Design the cover that closes a robot vacuum from below, carries its 240 g battery and bears 35 N when it grounds on a sill; 300,000 a year. From the robot's centre (x right, y forward) and the floor, the body above is at height 18 with screw posts at (±52, 101), (±155, −8), (122, −78), (−121, −59), (−95, −114); the battery, 83 × 47 about (0, 78), is at 13.2, the bumper slides over the front rim at 15.5, the bin (x −68 to 104, behind y −73) slides at 15.5, the frames of head and wheels reach down to 16 and their screw heads to 13.6, and nothing hangs below 9, or below 10.5 behind y −72, where the mop plate's lip passes. Keep free: cleaning head x ±100, y −59 to 32.8; wheels x ±108 to 146.6, y −37 to 52; mop fittings x −47 to 80; caster 39 at (0, 132); brush 22 at (113, 96); tracker 25 at (−84, 98); charging plates 15 × 18 at (±40, 120); stair sensors 26 × 8, along the rim, at (±38, 142), (±156, 36), (±142, −66). Exhaust leaves within x −120 to −72, y −79 to −66.

So many openings leave a frame of narrow webs, which must still slide over a sill. I mould it in PC-ABS, 2 mm thick.

- The underside is flat at 11 mm out to radius 150, then rises at 19°, so that it rides up edges.
- The webs between head and wheels are only 5.7 mm wide, so each has an upright rib. Those outside the wheels are narrower still and have none: 4.5 mm beside the stair sensors, and 2.3 mm at the front corners of the wheel openings.
- The inside lies 0.2 mm under the battery.
- Rails at 15.3 mm guide the bin's underside.
- Seven cups reach up to the screw posts and sink the screw heads, so that none catches on a sill.
- The front rim is cut down to 15.2 mm, which leaves the bumper 0.3 mm to slide.
- Ten slots, 3 mm wide, let the exhaust out.

The webs are the weak place, and grounding on a sill is to be tested there.

The part in build123d (millimetres):

```python
"""Bottom cover."""

from math import acos, atan2, cos, degrees, dist, radians, sin
from build123d import *

WALL = 2
DRAFT = 0.6
CLEAR = {2.2: 2.5, 2.9: 3.3}
SKIRT_END = 1
BUMPER_Z = 17.5
BIN_X = (-68, 104)
BIN_Z = (15.5, 73)
FLOOR_Z = 18
FLOOR_REAR_R = 163
BELLY_Z, BELLY_R = 11, 150
HEAD_BAY = (102.6, -62, 36.2)
BELLY_SCREWS = [(52, 101), (-52, 101), (155, -8), (-155, -8), (122, -78), (-121, -59), (-95, -114)]  # two stand by the bumper's ends, which bear on the cover; the last one goes into the top cover
CLIFF = (26, 8)
SIDE_CLIFF = (156, 36)
CHARGE_AT = (40, 120)
CHARGE = (15, 18)
TRACKER_AT = (-84, 98)
TRACKER_D = 25
CASTER_Y = 132
FORK_R = 19.5
FRAME_HALF = 101.8
FRAME_Z = (16, 44)
BRUSH_AT = (113, 96)


def polar(r, angle, centre=(0, 0)):
    return (centre[0] + r * cos(radians(angle)), centre[1] + r * sin(radians(angle)))


def rect(x0, x1, y0, y1, r=0):
    with BuildSketch() as s:
        with Locations(((x0 + x1) / 2, (y0 + y1) / 2)):
            RectangleRounded(abs(x1 - x0), abs(y1 - y0), r) if r else Rectangle(abs(x1 - x0), abs(y1 - y0))
    return s.sketch


def oblong(w, h, at=(0, 0), r=0):
    return rect(at[0] - w / 2, at[0] + w / 2, at[1] - h / 2, at[1] + h / 2, r)


def disc(d, *places):
    with BuildSketch() as s:
        with Locations(*(places or [(0, 0)])):
            Circle(d / 2)
    return s.sketch


def poly(*points):
    area = sum(p[0] * q[1] - q[0] * p[1] for p, q in zip(points, points[1:] + points[:1]))
    with BuildSketch() as s:
        Polygon(*(points if area > 0 else points[::-1]), align=None)
    return s.sketch


def hull(*circles):
    """A taut outline round circles (x, y, r), given anticlockwise."""
    pairs = list(zip(circles, circles[1:] + circles[:1]))
    out = [degrees(atan2(b[1] - a[1], b[0] - a[0]) - acos((a[2] - b[2]) / dist(a[:2], b[:2]))) for a, b in pairs]
    with BuildSketch() as s:
        with BuildLine():
            for k, (a, b) in enumerate(pairs):
                ThreePointArc(*(polar(a[2], out[k - 1] + f * ((out[k] - out[k - 1]) % 360), a) for f in (0, 0.5, 1)))
                Line(polar(a[2], out[k], a), polar(b[2], out[k], b))
        make_face()
    return s.sketch


def bar(p, q, w):
    return hull((*p, w / 2), (*q, w / 2))


def stadium(length, w, at=(0, 0)):
    return bar((at[0] - (length - w) / 2, at[1]), (at[0] + (length - w) / 2, at[1]), w)


def sector(r0, r1, a0, a1):
    with BuildSketch() as s:
        with BuildLine():
            for r in (r0, r1):
                ThreePointArc(polar(r, a0), polar(r, (a0 + a1) / 2), polar(r, a1))
            for a in (a0, a1):
                Line(polar(r0, a), polar(r1, a))
        make_face()
    return s.sketch


def both(sketch):
    """A sketch and its image on the left side."""
    return sketch + sketch.mirror(Plane.YZ)


def prism(sketch, z0, z1, lean=None, on=Plane.XY):
    """The sketch extruded from z0 to z1. Deeper than 3 it narrows toward z1 by the draft, unless lean says otherwise."""
    lean = DRAFT * (abs(z1 - z0) > 3.01) if lean is None else lean
    solids = []
    for face in sketch.faces():
        solid = Solid.extrude(face.moved(Pos(0, 0, z0)), (0, 0, z1 - z0))
        if lean:
            solid = solid.draft([f for f in solid.faces() if abs(f.normal_at().Z) < 0.01], Plane((0, 0, z0), z_dir=(0, 0, z1 - z0)), lean)
        solids.append(solid.transform_shape(on.reverse_transform))
    return Part(solids)


def lathe(*profile, at=(0, 0)):
    """A profile (r, z) revolved about the upright axis through at."""
    with BuildPart() as p:
        revolve(Plane.XZ * poly(*profile), Axis.Z)
    return p.part.rotate(Axis.Z, 77).translate((*at, 0))


def pad(*args, **words):
    add(prism(*args, **words))


def pocket(*args, **words):
    add(prism(*args, **words), mode=Mode.SUBTRACT)


def trim(solid):
    add(solid, mode=Mode.SUBTRACT)


def hole(d, places, z0, z1, lead=0.0, on=Plane.XY):
    """Straight holes from z0 to z1, with a lead-in chamfer at z0."""
    way = 1 if z1 > z0 else -1
    mouth = [(d / 2 + lead, z0), (d / 2, z0 + way * lead)] if lead else [(d / 2, z0)]
    add([on.location * lathe((0, z0), *mouth, (d / 2, z1), (0, z1), at=p) for p in places], mode=Mode.SUBTRACT)


CLIFFS = [(polar(147, 75), -15), (polar(147, 105), 15), (SIDE_CLIFF, 90), ((-SIDE_CLIFF[0], SIDE_CLIFF[1]), 90), (polar(157, -25), 65), (polar(157, 205), -65)]  # place, turn


def cliff_holes(play):
    return Sketch([Pos(*p) * Rot(0, 0, a) * stadium(CLIFF[0] + play, CLIFF[1] + play).face() for p, a in CLIFFS])


def belly(low, high):
    """The dished shape of the bottom cover, between two heights over its underside."""
    return lathe((0, BELLY_Z + low), (BELLY_R, BELLY_Z + low), (FLOOR_REAR_R, BELLY_Z + 4.4 + low), (FLOOR_REAR_R, BELLY_Z + 4.4 + high), (BELLY_R, BELLY_Z + high), (0, BELLY_Z + high))


top = BELLY_Z + WALL
with BuildPart() as p:
    add(belly(0, WALL))
    pocket(rect(-200, 200, SKIRT_END, 200), BUMPER_Z - WALL - 0.3, 30, 0)
    # ribs on the webs between head and wheels, rails under the bin, screw cups
    pad(both(bar((HEAD_BAY[0] + 0.6, -56), (HEAD_BAY[0] + 0.6, 70), 2)), top, FRAME_Z[0] - 0.3)
    pad(rect(BIN_X[0], BIN_X[0] + 3, -126, -76) + rect(BIN_X[1] - 3.6, BIN_X[1] - 0.6, -104, -76), top, BIN_Z[0] - 0.2)
    pad(disc(9.6, *BELLY_SCREWS), top, FLOOR_Z)
    trim(belly(-4, 0))
    pocket(disc(6.4, *BELLY_SCREWS), BELLY_Z, FLOOR_Z - WALL)
    hole(CLEAR[2.9], BELLY_SCREWS, FLOOR_Z - WALL, FLOOR_Z)
    # openings: head, wheels, bin, caster, brush, sensors, charging plates, exhaust
    openings = [rect(-200, 200, SKIRT_END, 200) - disc(2 * 158), rect(-FRAME_HALF + 1.5, FRAME_HALF - 1.5, -60, 33, 3), both(rect(106, 147.2, -39, 54, 4)),
                rect(BIN_X[0] + 3.2, BIN_X[1] - 3.8, -200, -58), rect(BIN_X[0] - 2.6, BIN_X[1] + 0.6, -200, -100) - disc(2 * 149),
                disc(2 * FORK_R + 3, (0, CASTER_Y)), disc(24, BRUSH_AT), disc(TRACKER_D, TRACKER_AT), cliff_holes(0.6), both(oblong(CHARGE[0] + 0.4, CHARGE[1] + 0.4, CHARGE_AT)),
                both(oblong(17, CLIFF[0] + 1, (SIDE_CLIFF[0] + 4.2, SIDE_CLIFF[1]))), both(sector(157, 170, -28.4, -21.6)), rect(-14, 14, CASTER_Y + 10, 170),
                Sketch([rect(x, x + 3, -79, -66).face() for x in range(-120, -74, 5)])]
    for opening in openings:
        pocket(opening, BELLY_Z - 1, FLOOR_Z + 1, 0)
    pocket(Sketch([oblong(3, 3, (x, y), 0.6).face() for x in range(-20, 21, 5) for y in range(86, 107, 5)]), BELLY_Z, BELLY_Z + 0.6)

result = p.part
```
